Four struts carry the robot's tower above its plastic deck. Each strut's steel foot rests on two pillars, 18 mm in diameter and 36 mm apart, that come up through 19 mm holes in the deck. Water must not get down those holes.

Take the inner pillar as the datum, with x pointing to the outer one. The foot's flat underside reaches from x = -14 to 49. It is 46 mm wide as far as x = 13, then narrows to 22 at the outer end, with 6 mm corner radii. It stands 6 mm above the deck. The deck is formed plastic and may be up to 1 mm proud at a corner.

The pillars take the whole load; the deck must carry none of it. The seal sits outdoors in sun and rain and is in plain view. Yearly need: 240.

Pillars fix the gap at 6 mm, so the seal's thickness alone sets its squeeze. I make it 8 mm thick, of soft closed-cell EPDM sponge. It is pressed by 2 mm, or 25%, and by up to 3 where the deck stands proud; at 25% it takes about 0.03 MPa, or 60 N a foot. Solid rubber is too stiff for this place. Even at 30 Shore A, with a modulus of about 1.1 MPa, and only 7 mm thick, so that it is pressed by 1 mm, or 14%, it pushes the deck down over the seal's 1,930 mm² with 300 N at each foot, and with more where friction and the pillars keep the rubber from bulging.

EPDM stands up to sun and ozone, which matters for an edge that is always exposed.

The outline is the foot's own, 63 mm long and tapering from 46 to 22, so nothing sticks out to catch dirt and the whole underside seals. Both holes are 18 mm, the same as the pillars, so the sponge lies against them and covers the 0.5 mm gap that the deck's holes leave all round.

It is a flat shape of one thickness, so it is laser-cut from sheet and needs no mould.

CAD program (CadQuery, mm):

```python
"""Foot seal."""

import cadquery as cq

SHELL_Z1 = 280
FOOT_Z = 286
CAP_OUT = 36
PILLAR_D = 18


def foot_outline():
    return cq.Workplane("XY").polyline(
        [(-14, -23), (13, -23), (CAP_OUT + 13, -11), (CAP_OUT + 13, 11), (13, 23), (-14, 23)]
    ).close()


seal = (
    foot_outline()
    .extrude(SHELL_Z1 - FOOT_Z - 2)  # soft closed-cell EPDM sponge, squeezed by 2 mm
    .edges("|Z")
    .fillet(6)
    .faces(">Z")
    .workplane(origin=(0, 0, 0))
    .pushPoints([(0, 0), (CAP_OUT, 0)])
    .hole(PILLAR_D)
)

result = seal
```
